- Job: carries the foot of the hydraulic ram that tips a harvester's crop bin.
- It stands out sideways from a raked frame arm, a steel box 120 mm deep and 100 mm wide with 8 mm walls.
- On its upper face stand two welded lugs, 12.7 mm thick and 88 mm long in the arm's direction. They lie 15.5 to 28.2 mm and 89.8 to 102.5 mm from the arm's side. A 20 mm pin collar follows the outer one.
- The ram's pin lies 105 mm above the arm's centre line; the lugs' feet are 55 mm below the pin.
- Load: 110 kN at the ram's relief pressure, midway between the lugs, within 16° of the arm's direction.
- The bin's wall passes 140 mm from the arm's side.
- Outdoors; 300 needed yearly.

The ram pushes almost along the arm, 59 mm out from its side and 105 mm above its centre line. The stub is therefore bent by 110 kN × 59 mm = 6.5 kN m and twisted by 11.5 kN m. Twist calls for a closed section, so it is a piece of 120 × 100 × 8 S355 box, the arm's own stock.

The 120 mm side lies along the arm. Twist gives 70 MPa of shear and the direct load 57 MPa in the two long walls. Together that is about 220 MPa equivalent, against a yield of 355.

Between its rounded corners the upper face is 88 mm flat, just the length of the lugs. The stub is sawn square at 122 mm: this reaches under the pin's collar and stays 18 mm short of the bin. It is welded on and powder-coated with the frame.

The model, in FreeCAD:

```python
"""Ram stub, drawn upright: z = 0 lies on the arm's side, x runs along the arm, and the face that carries the lugs looks along y."""

import FreeCAD as App
import Part
from FreeCAD import Vector

POST = 100
FRAME_WALL = 8


def rounded_bar(w, h, r, length):
    bar = Part.makeBox(w, h, length, Vector(-w / 2, -h / 2, 0))
    upright = [e for e in bar.Edges if e.BoundBox.ZLength > length / 2]
    return bar.makeFillet(r, upright)


w = 120
h = POST
wall = FRAME_WALL
length = 122

outer = rounded_bar(w, h, 2 * wall, length)
inner = rounded_bar(w - 2 * wall, h - 2 * wall, wall, length)

result = outer.cut(inner)
Part.show(result)
```
